Close the underside of a hoist's control handle. Datum: the rope's axis and the handle's underside, z up, display toward -y, in mm.

Above z = 22 sits the middle shell: 113 wide, y = -79 to 54, corners of 30, wall 2.5. Four M4 x 60 screws come up from below at x = ±38, y = -58 and 33, and end at z = 77. The grip's flange, 54 across with flats 40 apart in x, lies at z = 3 to 10. It hangs on a force sensor, so it must move freely up and down but not twist. A 62 x 42 board lies at z = 26 on 2.2 mm tapping screws at x = ±27, y = -68 and -34. A hand sensor, 6 x 20, looks down at (0, -39).

The shell carries no load but gets knocked. 200 a year, and no money for a mould.

With no mould, I print the shell in PA12 powder and paint it. The powder supports every overhang, so posts, bosses and guides all grow in one piece, and PA12 takes knocks.

The shell is a shallow dish, 82 wide at the bottom and 111 at the top, with a floor of 2.5 mm. A lip rises 3 mm into the middle shell and locates it.

The grip's flange sits in an opening with 1.5 mm round it. Two cheeks, 40.6 apart and 10 high, face its flats with 0.3 mm each side. They stop a twist and leave the flange free to move up and down.

The screw heads sit at z = 17 in 8 mm wells, which follows from their length. Four posts of 6 mm carry the board, with 1.7 mm holes for its screws. A boss holds the hand sensor in a 6.2 mm hole. The sloping front has a shallow recess of 30 × 16.

The model, in build123d:

```python
"""Lower shell."""

from build123d import *

CLEAR = {3: 3.4, 4: 4.5, 5: 5.5, 6: 6.6, 8: 9, 10: 11, 12: 13.5, 16: 17.5, 20: 22}
BAND_Z = (22, 71)
SHELL_WALL = 2.5
LOWER_ROWS = [(0, 82, -52, 40), (BAND_Z[0] - 4, 108, -76, 51), (BAND_Z[0], 111, -78, 53)]  # height, width, front, back
BAND_ROWS = [(BAND_Z[0], 113, -79, 54), (BAND_Z[0] + 5, 116, -81, 55), (BAND_Z[1] - 5, 116, -81, 55), (BAND_Z[1], 113, -79, 54)]
SHELL_R, SHELL_TIES, TIE_SEAT = 30, [(x, y) for x in (-38, 38) for y in (-58, 33)], 17
SENSOR_Y, SENSOR_D = -39, 6
CHIN_PANEL = (30, 16, 0.6)
HANDLE_BOARD_AT = (0, -51, 26)
HANDLE_BOARD_HOLES = [(x, y) for x in (-27, 27) for y in (-17, 17)]
TUBE_FLANGE = 54
TUBE_TOP = 10
TUBE_FLATS = 40
UP = (Align.CENTER, Align.CENTER, Align.MIN)
DOWN = (Align.CENTER, Align.CENTER, Align.MAX)
CUT = Mode.SUBTRACT


def shell_section(z, width, front, back, inset=0):
    with BuildSketch(Plane.XY.offset(z)) as s:
        with Locations((0, (front + back) / 2)):
            RectangleRounded(width - 2 * inset, back - front - 2 * inset, SHELL_R - inset)
    return s.sketch


def about(centre, spots):
    return [(centre[0] + x, centre[1] + y) for x, y in spots]


def shell_lip(z, height):
    """Locates a shell in the band."""
    with BuildPart() as p:
        extrude(shell_section(z, *BAND_ROWS[0][1:], SHELL_WALL + 0.3), height, both=True)
        extrude(shell_section(z, *BAND_ROWS[0][1:], SHELL_WALL + 3), height, both=True, mode=CUT)
    return p.part


posts = about(HANDLE_BOARD_AT, HANDLE_BOARD_HOLES)
with BuildPart() as skin:
    loft([shell_section(*row) for row in LOWER_ROWS], ruled=True)
with BuildPart() as p:
    add(skin.part)
    loft([shell_section(SHELL_WALL, *LOWER_ROWS[0][1:], 1), shell_section(*LOWER_ROWS[1], 4), shell_section(*LOWER_ROWS[2], SHELL_WALL + 0.5)], ruled=True, mode=CUT)
    for spots, r, height in ((SHELL_TIES, 6, BAND_Z[0]), (posts, 3, BAND_Z[0]), ([(0, SENSOR_Y)], SENSOR_D / 2 + 2, 10)):
        with Locations(*spots):
            Cylinder(r, height, align=UP)
    add(skin.part, mode=Mode.INTERSECT)
    with Locations(*[(x, y, BAND_Z[0]) for x, y in posts]):
        Cylinder(3, HANDLE_BOARD_AT[2] - BAND_Z[0], align=UP)
    add(shell_lip(BAND_Z[0] + 0.5, 2.5))
    Box(TUBE_FLATS + 7, TUBE_FLATS, TUBE_TOP, align=UP)  # cheeks for the grip tube's flats
    with BuildSketch():
        Circle(TUBE_FLANGE / 2 + 1.5)
        Rectangle(TUBE_FLATS + 0.6, 2 * TUBE_FLANGE, mode=Mode.INTERSECT)
    extrude(amount=TUBE_TOP, mode=CUT)
    with Locations(*SHELL_TIES):
        Hole(CLEAR[4] / 2)
        Cylinder(4, TIE_SEAT, align=UP, mode=CUT)
    with Locations((0, SENSOR_Y)):
        Hole(SENSOR_D / 2 + 0.1)
    (low, _, toe, _), (high, _, chin, _) = LOWER_ROWS[:2]
    with BuildSketch(Plane((0, (toe + chin) / 2, (low + high) / 2), x_dir=(1, 0, 0), z_dir=(0, low - high, chin - toe))):
        RectangleRounded(*CHIN_PANEL[:2], 2)
    extrude(amount=CHIN_PANEL[2], both=True, mode=CUT)
    with Locations(*[(x, y, HANDLE_BOARD_AT[2]) for x, y in posts]):
        Cylinder(0.85, 7, align=DOWN, mode=CUT)

result = p.part
```
